Three motor leads, each 2.7 mm over the insulation and side by side at 3 mm pitch, pass from a connector box down into an aluminium motor frame. They need protection from the edges of the hole, which is 15 mm across and goes through 10 mm of metal; the winding lies close below, so nothing may stand out at the inner end. On the outer face a gasket's edge runs 9.1 mm from the hole's centre. The part is pushed in over the leads from outside and must stay put by itself. The frame reaches about 105 °C, and 6,000 motors are built a year, with one such hole in each.

The part must grip the hole, cushion the leads and stand 105 °C for years. Fluororubber does this, compression moulded with the parting line under the flange.

The body is 15.3 mm across in the 15 mm hole, so it holds by its own squeeze. Its last millimetre tapers to 14.2 mm, which lets it start by hand. At 9.7 mm long it ends 0.3 mm short of the frame's inner side, so it doesn't stand out even if it is moulded 0.2 mm too long. The bore holds the leads 2 mm in from the hole's inner edge. At the hole's sides, where the round frame is 0.5 mm thicker, a lead would have to lean over by 68° to rub on metal, or by 63° if the grommet is moulded 0.2 mm too short. The steepest lead leans about 60° as it turns to the winding, so it meets rubber first. With a body of 8.5 mm it could rub on metal from 45°.

A flange 17.5 mm across and 1.5 mm thick stops it at the outer face and covers that edge. Its radius of 8.75 mm stays clear of the gasket.

The three leads together are 8.7 mm wide, so the bore is 11 mm and leaves a wall of about 2 mm. At the flange the bore widens to 13 mm, so the leads bend over a slope and not a corner.

The model, in build123d:

```python
"""Lead grommet."""

from build123d import *

LEAD_D = 15
GROMMET_BORE, GROMMET_L, GROMMET_FLANGE = 11, 9.7, (17.5, 1.5)  # ends 0.3 inside the hole, to keep the leads off its inner edge


def turned(outline, mode=Mode.ADD, radius=0):
    """Revolves a closed outline about Z; radius rounds its corners off the axis."""
    with BuildSketch(Plane.XZ) as half:
        Polygon(*[(d / 2, z) for d, z in outline], align=None)
        if radius:
            fillet([v for v in half.vertices() if v.X > 0.01], radius)
    revolve(half.sketch, Axis.Z, mode=mode)


flange_d, flange_t = GROMMET_FLANGE
with BuildPart() as grommet:
    turned([(GROMMET_BORE, -GROMMET_L), (LEAD_D - 0.8, -GROMMET_L), (LEAD_D + 0.3, 1 - GROMMET_L), (LEAD_D + 0.3, 0), (flange_d, 0), (flange_d, flange_t), (GROMMET_BORE + 2, flange_t), (GROMMET_BORE, 0)])

result = grommet.part
```
